Each end of a cutting table's gantry beam needs a cover, and one piece should fit both ends. It keeps metal dust out of the hollow section, stops the two guide rods from creeping out, and hides the open end of the beam's top.

The beam is an aluminium section 40 mm wide and 80 mm high. Measure from its axis at the end face. Two M6 threads go in at 12 mm above and below the axis. The 8 mm rods lie 39 mm above and below it, 11 mm off the middle plane, and end 1 mm inside the end face. They stand 3 mm out of the beam's top and underside.

An upright stands against the beam's front. Its top is 46 mm above the axis and reaches 58 mm inward from the beam's end. The cover should finish level with it.

There is no load but a knock or a hand. 1,000 pieces a year.

A cover with an end face and a top needs one fold. It is 2 mm DC01 sheet, laser-cut, bent, tumbled so that no edge cuts a hand, and powder coated.

**End face.** It is as wide as the beam, 40 mm, and runs from 44 mm below the axis to 46 mm above. The rods reach 43 mm, so both rod ends are covered and can move out by only 1 mm.

**Top.** The lip's upper face is 46 mm above the axis, level with the upright. Its underside, at 44 mm, passes 1 mm over the upper rod. It reaches 56 mm inward and so ends 2 mm before the upright's top does.

**Both ends alike.** The two 6.6 mm holes lie on the middle plane, and the piece is symmetrical about it. Turned half round, it fits the other end, although the rods there lie on its other side.

The model, in OpenSCAD:

```openscad
// Beam cap.

$fn = 96;

CLEAR_6 = 6.6;  // clearance hole
BAR_W = 40;
BAR_H = 80;
BAR_PORT_Z = 12;
POST_RISE = 6;
CAP_L = 58;
CAP_T = 2;

eps = 0.01;
top = BAR_H / 2 + POST_RISE;
bottom = -BAR_H / 2 - 4;

// A rectangle between two corners, with its upper right corner rounded.
module rounded(low, high, r) {
    size = high - low;
    translate(low) hull() {
        square([size.x - r, size.y]);
        square([size.x, size.y - r]);
        translate([size.x - r, size.y - r]) circle(r);
    }
}

// The section of a bent sheet.
module folded(t, r) {
    low = [CAP_T - CAP_L, bottom];
    high = [CAP_T, top];
    difference() {
        rounded(low, high, r + t);
        rounded(low - [eps, eps], high - [t, t], r);
    }
}

difference() {
    rotate([90, 0, 0])
        linear_extrude(BAR_W, center = true)
            folded(CAP_T, CAP_T);

    for (s = [-1, 1])
        translate([-eps, 0, s * BAR_PORT_Z])
            rotate([0, 90, 0])
                cylinder(h = CAP_T + 2 * eps, d = CLEAR_6);
}
```
